The satellite and GPS antenna of a diving buoy needs a cover that radio passes through and 3 MPa of sea water does not.

It goes on a PVC neck. Take the neck's 62 mm shoulder as zero. From it rises a plug of 49.9 mm diameter, 25 mm high. The antenna stands on the plug: a foot of 47 mm with two screw heads that end 32 mm above zero, then a body of 28 mm that ends at 135 mm. The space round it must stay dry and at air pressure for years; the cover never needs to come off the neck, as the whole head comes off below. It sees sun, spray and 300 m of water in turn. Quantity: five a year.

Radio rules out metal, and a PVC neck invites PVC: the two can be solvent-cemented into one dry head. At five a year I turn it from solid bar.

The seat is 50 mm across and 28 mm deep, so the 25 mm plug never bottoms and the shoulder takes the push of the water. Above it a 48 mm chamber clears the antenna's foot and screws, and ends at 150 mm, 15 mm over the antenna's tip.

Outside, the skirt is 100 mm across and tapers to 70 mm at the top, 168 mm up. The wall is thinnest at the chamber's end, about 13 mm. There 3 MPa gives 2 × 3 × 37.3²/(37.3² − 24²) = 10 MPa, and the closed top is 18 mm thick. I hollow it first, then hold it by the skirt for the taper.

CAD program (FreeCAD, mm):

```python
"""Radome."""

import FreeCAD as App
import Part
from FreeCAD import Vector

RADOME_D = 100
RADOME_TOP_D = 70
RADOME_H = 168


def section(outside, inside):
    """Half the section of a turned piece; both lines are (radius, z) with z rising."""
    points = [Vector(r, 0, z) for r, z in outside + inside[::-1]]
    return Part.Face(Part.makePolygon(points + points[:1]))


NECK_PLUG_D = 50
NECK_PLUG = 25
RADOME = [(RADOME_D / 2 - 2, 0), (RADOME_D / 2, 2), (RADOME_D / 2, 52), (RADOME_TOP_D / 2, RADOME_H)]
RADOME_INSIDE = [(NECK_PLUG_D / 2 + 1, 0), (NECK_PLUG_D / 2, 1), (NECK_PLUG_D / 2, NECK_PLUG + 3), (24, NECK_PLUG + 3), (24, 150), (0, 150), (0, RADOME_H)]

part = section(RADOME, RADOME_INSIDE).revolve(Vector(0, 0, 0), Vector(0, 0, 1), 360)

top_rim = [e for e in part.Edges if abs(e.BoundBox.ZMin - RADOME_H) < 0.01 and isinstance(e.Curve, Part.Circle)]
result = part.makeFillet(10, top_rim)
Part.show(result)
```
